Design the seal between a motor's rear casting and its lid, against washdown and traces of oil. Measure from the centre of the opening.

The casting's rim is a square, 68.5 mm outside and 62.1 inside. Posts fill its corners, beginning 25.25 mm from both centre lines, and hold M3 screws on a 59 mm square. The lid lands metal to metal on these posts, from 27.2 mm outward with a 2.3 mm round about each screw, and then leaves 1.6 mm for the seal. A round lip under the lid, 61.7 across, reaches down inside the rim. Water can creep in along the screws, so they stay outside the seal's line. The lid is opened now and then for service. 10,000 a year.

A flat ring of nitrile rubber, 2 mm thick, is squeezed to 1.6 mm, or 20%. It resists oil, and one stroke of a steel-rule die cuts it, with no mould to pay for.

Its outside follows the rim's 68.5 mm square. At each corner it steps inward and passes the screw on a 2.5 mm round, 0.2 clear of the lid's stop. The band is 3.1 mm wide all round, so on the sides it lies wholly on the 3.2 mm rim and clears the lid's lip by 0.3.

The corners are the weak spot. The post begins at 25.25 and the band's outer edge is at 27.0, so only 1.75 mm of its width is squeezed beside the posts. More would need a larger post or a smaller stop. The outer corners of the notches have 0.5 mm rounds.

The part in FreeCAD (millimetres):

```python
"""Cover gasket."""

import FreeCAD as App
import Part
from FreeCAD import Vector
from math import cos, radians, sin, tan

BODY, HOUSING_END = 69.6, 117
OUTER_DRAFT = 0.7
SHIELD_END = 160.5
COVER_PITCH = 59
GASKET_T = 2
GASKET_WEB = 3.1
NOTCH_R = 2.5
REAR_SIZE = BODY - 2 * (SHIELD_END - HOUSING_END) * tan(radians(OUTER_DRAFT))


def polar(r, angle):
    return r * cos(radians(angle)), r * sin(radians(angle))


def turned(point, angle):
    c, s = polar(1, angle)
    return point[0] * c - point[1] * s, point[0] * s + point[1] * c


def outline(corners):
    """A closed face through square corners (x, y, radius)."""
    points = [Vector(x, y, 0) for x, y, radius in corners]
    arcs = []
    for i, point in enumerate(points):
        radius = corners[i][2]
        back = (points[i - 1] - point).normalize()
        ahead = (points[(i + 1) % len(points)] - point).normalize()
        centre = point + (back + ahead) * radius
        middle = centre - (back + ahead).normalize() * radius
        arcs.append((point + back * radius, middle, point + ahead * radius))
    edges = []
    for i, arc in enumerate(arcs):
        edges.append(Part.LineSegment(arcs[i - 1][2], arc[0]).toShape())
        edges.append(Part.Arc(*arc).toShape())
    return Part.Face(Part.Wire(edges))


def gasket_edge(inset):
    """Corners of the gasket, which passes inside the four screws; inset 0 is its outside."""
    half, step = REAR_SIZE / 2 - inset, COVER_PITCH / 2 - NOTCH_R - inset
    corner = [(half, step, 0.5), (step, step, NOTCH_R + inset), (step, half, 0.5)]
    return [(*turned(c, 90 * k), c[2]) for k in range(4) for c in corner]


gasket = outline(gasket_edge(0)).extrude(Vector(0, 0, GASKET_T))
gasket = gasket.cut(outline(gasket_edge(GASKET_WEB)).extrude(Vector(0, 0, GASKET_T)))

result = gasket
Part.show(result)
```
